A 0.25 kg safety scanner on an indoor robot needs a mount that keeps its scanning plane level, because half a degree of tilt moves the beam 14 mm at 1.6 m. Two upright steel members, 3 mm thick with inner faces 180 mm apart, end at the front in level top edges 58 mm long. Take the point midway between their front ends, at the height of those edges, as datum. The scanner's 60 x 60 mm base is centred on it, at most 5 mm up, and takes four M3 screws on a 44 mm square from below. Each member has two 6 mm holes, 19 and 35 mm behind the datum and 20 mm below it. One per robot, 100 a year.

Level comes from the two cut edges, so the bracket should lie on them directly, with no bend in between. I use 3 mm 5052 sheet, laser-cut and bent to a U. Its flat top carries the scanner and also runs out into four tabs, 8 mm wide, that lie on the members' edges. Scanner and tabs share one plane. The tabs' centres are 46 mm apart fore and aft, so an edge error of 0.1 mm tilts the scanner by 0.12°, or 3.5 mm at 1.6 m.

Two legs hang 35 mm down inside the members, with M5 clinch nuts behind the existing holes. Those holes leave play, so the bolts only hold the bracket down and don't set its height. Slots between legs and tabs let the legs bend without pulling the tabs out of flat.

Ahead of the members the top narrows to 60 mm, to follow the scanner's overhanging half. Bare aluminium is enough indoors.

The model, in CadQuery:

```python
"""Lidar bracket. Four tabs in the lidar's own plane lie on the side frames' edges; the bolts only keep them there.

x points forward and z up; the brief's datum lies at (250, 0, 210), and the side frames are its two upright members."""

import cadquery as cq

SHEET = 3
LIDAR_X = 250
LIDAR_W = 60
LIDAR_Z, LIDAR_PITCH = 213, 44
FRAME_Y = 90
FRAME_FRONT = 250
BRACKET_X, BRACKET_FRONT, BRACKET_LOW, BRACKET_TAB = 196, 280, 178, 8  # lidar bracket
BRACKET_BOLTS = [((BRACKET_X + FRAME_FRONT) / 2 + s * 8, 190) for s in (-1, 1)]
CLEAR = {3: 3.4, 4: 4.5, 5: 5.5, 6: 6.6, 8: 9}
CLINCH = {3: (4.2, 6.3, 1.5), 4: (5.4, 7.9, 2), 5: (6.4, 8.7, 2), 6: (8.7, 11, 4)}  # shank, body and height


def rounded_block(width, top, radius):
    """A block as long as the flanges, its two upper long edges rounded."""
    return (
        cq.Workplane("XY", origin=(BRACKET_X + length / 2, 0, BRACKET_LOW))
        .box(length - 2 * (BRACKET_TAB + SHEET), width, top - BRACKET_LOW, centered=(True, True, False))
        .edges("|X and >Z")
        .fillet(radius)
    )


length = FRAME_FRONT - BRACKET_X

# the bent sheet: inside radius SHEET
section = rounded_block(2 * FRAME_Y, LIDAR_Z, 2 * SHEET).cut(
    rounded_block(2 * (FRAME_Y - SHEET), LIDAR_Z - SHEET, SHEET)
)

# the top plate, notched at the sides between its tabs
plate = (
    cq.Workplane("XY", origin=(BRACKET_X + length / 2, 0, LIDAR_Z))
    .rect(length, 2 * (FRAME_Y + 2 * SHEET))
    .extrude(-SHEET)
    .pushPoints([(0, s * FRAME_Y) for s in (-1, 1)])
    .rect(length - 2 * BRACKET_TAB, 6 * SHEET)
    .cutBlind(-SHEET)
)
nose = (
    cq.Workplane("XY", origin=(0, 0, LIDAR_Z))
    .polyline([
        (FRAME_FRONT, -LIDAR_W),
        (BRACKET_FRONT, -LIDAR_W / 2),
        (BRACKET_FRONT, LIDAR_W / 2),
        (FRAME_FRONT, LIDAR_W),
    ])
    .close()
    .extrude(-SHEET)
)

# clinch nut holes through both flanges
nut_holes = (
    cq.Workplane("XZ")
    .pushPoints(BRACKET_BOLTS)
    .circle(CLINCH[5][0] / 2)
    .extrude(FRAME_Y + SHEET, both=True)
)

# lidar screw holes
lidar_holes = (
    cq.Workplane("XY", origin=(LIDAR_X, 0, LIDAR_Z + 1))
    .rarray(LIDAR_PITCH, LIDAR_PITCH, 2, 2)
    .circle(CLEAR[3] / 2)
    .extrude(-SHEET - 2)
)

result = plate.union(nose).union(section).cut(nut_holes).cut(lidar_holes)
```
